A pushrod moves each flap and aileron of an unmanned aircraft through a horn under the surface. Measure from the hinge line, in mm.

- The servo's arm is 50 long, and the surface must turn by the same angle as the servo.
- The surface has a 1 mm plastic skin. Its flat underside lies 20 below the hinge. The upper side is tangent to a 20 radius about the hinge and falls toward the rear at 18°.
- A 30 wide rib stands beside the horn, with a flat end face to bond to.
- A hinge wire of diameter 4 runs along the whole hinge line, and the horn must stay clear of it.
- The rod's ball joint is bolted on with M5; the ball's centre lies 5 from the horn's face.
- Peak rod force: 240 N, either way.
- Six an aircraft, 120 a year.

For equal angles the eye has to lie 50 mm from the hinge, straight below it, so that arm, rod and horn form a parallelogram. The horn is a flat plate, laser-cut from 3 mm 6061-T6, with a 5.1 mm eye for the M5 screw.

Bonding only to the 1 mm skin would peel it. So the plate passes through a slot in the skin and runs up to the upper one as a tongue 38 mm long. Its whole side bonds to the rib's end face, and its sloped top edge follows the upper skin.

Below the skin the outline tapers from the full 38 mm to a 7 mm radius round the eye. At the skin the bending stress is 240 N x 30 mm / 722 mm³ = 10 MPa. The ball sits to one side and also twists the plate, by about 1.6 N m. Near the eye that makes some 42 MPa of shear, the highest stress in the horn.

The part in FreeCAD (millimetres):

```python
"""Wing horn."""

import math
import FreeCAD as App
import Part
from FreeCAD import Vector

GLUE = 0.1
PLATE = 3
WING_FOIL = (20, 119, 18)
SURFACE_SKIN = 1
HORN_ROOT = (-43, -5)
ARM = 50
EYE_RADIUS = 7


def cos(degrees):
    return math.cos(math.radians(degrees))


def tan(degrees):
    return math.tan(math.radians(degrees))


def tangent_point(x, y, side):
    """Where the line from (x, y) touches the eye; side is 1 or -1."""
    angle = math.atan2(y + ARM, x) + side * math.acos(EYE_RADIUS / math.hypot(x, y + ARM))
    return Vector(EYE_RADIUS * math.cos(angle), -ARM + EYE_RADIUS * math.sin(angle), 0)


section = WING_FOIL

radius, _, wedge = section
rear, front = HORN_ROOT

roof = [Vector(x, (radius - SURFACE_SKIN - GLUE) / cos(wedge) + x * tan(wedge), 0) for x in (front, rear)]
front_touch = tangent_point(front, -radius, -1)
rear_touch = tangent_point(rear, -radius - 2, 1)

outline = Part.makePolygon([
    front_touch,
    Vector(front, -radius, 0),
    *roof,
    Vector(rear, -radius - 2, 0),
    rear_touch,
])
eye = Part.Arc(rear_touch, Vector(EYE_RADIUS, -ARM, 0), front_touch).toShape()

plate = Part.Face(Part.Wire(outline.Edges + [eye])).extrude(Vector(0, 0, PLATE))
plate = plate.cut(Part.makeCylinder(2.55, PLATE + 2, Vector(0, -ARM, -1)))

result = plate
Part.show(result)
```
